At the bottom of its stroke, a sprue picker's arm is stopped by a shock absorber that lands on an aluminium carriage. This part takes the landing.

Datum: the arm's centre line for y, the carriage's centre for z, on the carriage's top face.

- The absorber's steel nose is 20 mm across, chamfered to an 18 mm landing face, and lands at y 0, z 46 mm with 1.26 kN, a million times a year. Its body is 25 mm across.
- M5 threads lie at y -27, z 38 and at y 28, z 62 mm. The second also holds a switch block, 19 mm square, on top of this part.
- The free face runs from y -38 to +42 and from z 14 to 72 mm.
- 300 a year; it must be replaceable.

The mean pressure is low: 1.26 kN on an 18 mm circle is 5 MPa. The concern is wear from a million landings a year on soft aluminium, so a plate of mild steel takes them and can be changed.

It is laser cut from 4.76 mm sheet and zinc plated, with no bends. The outline is 74 × 44 mm, from y -36 to 38 and z 28 to 72, with 2 mm corners. That gives the nose at least 8 mm of plate beyond its edge on every side, and takes in both screws.

The two 5.5 mm holes match the carriage's threads. They stand diagonally, one on each side of the landing point, so the plate can't turn. The first screw's head stays well outside the nose, and the switch block leaves 7 mm to the absorber's body.

CAD program (CadQuery, mm):

```python
"""Strike plate."""

import cadquery as cq

STRIKE_T, STRIKE_Y, STRIKE_Z, STRIKE_SCREW_Z = 4.76, (-36, 38), (28, 72), 38

CLEARANCE = {3: 3.4, 4: 4.5, 5: 5.5, 6: 6.6, 8: 9, 10: 11, 16: 17.5}

STRIKE_SPOTS = [(-27, STRIKE_SCREW_Z), (28, STRIKE_Z[1] - 10)]

plate = (
    cq.Workplane("YZ")
    .center(sum(STRIKE_Y) / 2, sum(STRIKE_Z) / 2)
    .rect(STRIKE_Y[1] - STRIKE_Y[0], STRIKE_Z[1] - STRIKE_Z[0])
    .extrude(STRIKE_T)
    .edges("|X")
    .fillet(2)
    .faces(">X")
    .workplane(origin=(0, 0, 0))
    .pushPoints(STRIKE_SPOTS)
    .hole(CLEARANCE[5])
)

result = plate
```
